A toy car's solar motor needs its first gear. Take the free end of the motor shaft as datum. The shaft is 2.0 mm over a fine straight knurl and projects 10.5 mm from the motor.

The gear drives a 32-tooth crown wheel of module 0.5 at 3.2:1. The crown wheel's axis crosses the shaft's line at right angles, 4.8 mm beyond the shaft end. Its teeth mesh between 2.9 and 3.9 mm back from the end; their tips lie 2.1 mm and their roots 3.3 mm from the shaft's axis.

The motor stalls at 0.52 mN m and runs at about 1,000 rpm. Another gear passes close by, so stay within 3.5 mm of the axis. The factory presses the part on, and it must never slip or come off. The teeth run open, with a drop of oil at most. We need 100,000 a year.

A ratio of 3.2 against 32 teeth fixes ten teeth. At 20° pressure angle ten teeth would be undercut, so the profile is shifted outward by 0.4 of the module. The tips then reach a radius of 3.15 mm, 0.15 mm short of the crown wheel's roots.

The load is small: 0.52 mN m at 2.5 mm is 0.21 N. Acetal carries it and runs nearly dry, and moulding gives finished teeth at this volume.

The grip on the shaft matters more. The bore is 1.93 mm, 0.07 mm under the knurl's crests, so they bite into the plastic. The roots lie at 2.0 mm radius, which leaves a 1 mm wall to hold that press. A chamfer at one end of the bore starts the gear on the shaft. The teeth are 5.5 mm long and span the mesh with room at both ends.

CAD program (CadQuery, mm):

```python
"""Motor pinion."""

from math import acos, cos, hypot, pi, radians, sin, tan
import cadquery as cq

SHAFT_D = 2
MODULE, PRESSURE_ANGLE, BACKLASH, SHIFT, ROOT_FILLET = 0.5, 20, 0.04, 0.4, 0.15
PINION_TEETH = 10
PINION_ROOT_R, PINION_TIP_R, PINION_L, PINION_GRIP = 2, 3.15, 5.5, 0.07  # the grip is over the crests of the shaft's knurl


def spur(teeth, shift, root_r, tip_r, length):
    """Involute teeth, the first one on +X."""
    pitch_r, angle = MODULE * teeth / 2, radians(PRESSURE_ANGLE)
    base_r = pitch_r * cos(angle)
    thick, start_r = MODULE * (pi / 2 + 2 * shift * tan(angle)) - BACKLASH, max(base_r, root_r)
    mid_r = (start_r + tip_r) / 2

    def flank(r, side, at=None):
        pressure = acos(min(1, base_r / r))
        turn = side * (thick / 2 / pitch_r + tan(angle) - angle - tan(pressure) + pressure)
        return (at or r) * cos(turn), (at or r) * sin(turn)

    tooth = (
        cq.Workplane("XY")
        .moveTo(*flank(start_r, -1))
        .threePointArc(flank(mid_r, -1), flank(tip_r, -1))
        .lineTo(*flank(tip_r, 1))
        .threePointArc(flank(mid_r, 1), flank(start_r, 1))
        .lineTo(*flank(start_r, 1, root_r - 0.2))
        .lineTo(*flank(start_r, -1, root_r - 0.2))
        .close()
        .extrude(length)
    )
    gear = cq.Workplane("XY").circle(root_r).extrude(length)
    for i in range(teeth):
        gear = gear.union(tooth.rotate((0, 0, 0), (0, 0, 1), i * 360 / teeth))
    return (
        gear.edges("|Z")
        .filter(lambda e: hypot(e.Center().x, e.Center().y) < root_r + 0.01)
        .fillet(ROOT_FILLET)
    )


pinion = (
    spur(PINION_TEETH, SHIFT, PINION_ROOT_R, PINION_TIP_R, PINION_L)
    .faces(">Z")
    .workplane(origin=(0, 0, PINION_L))
    .cskHole(SHAFT_D - PINION_GRIP, SHAFT_D + 0.3, 90)
)

result = pinion
```
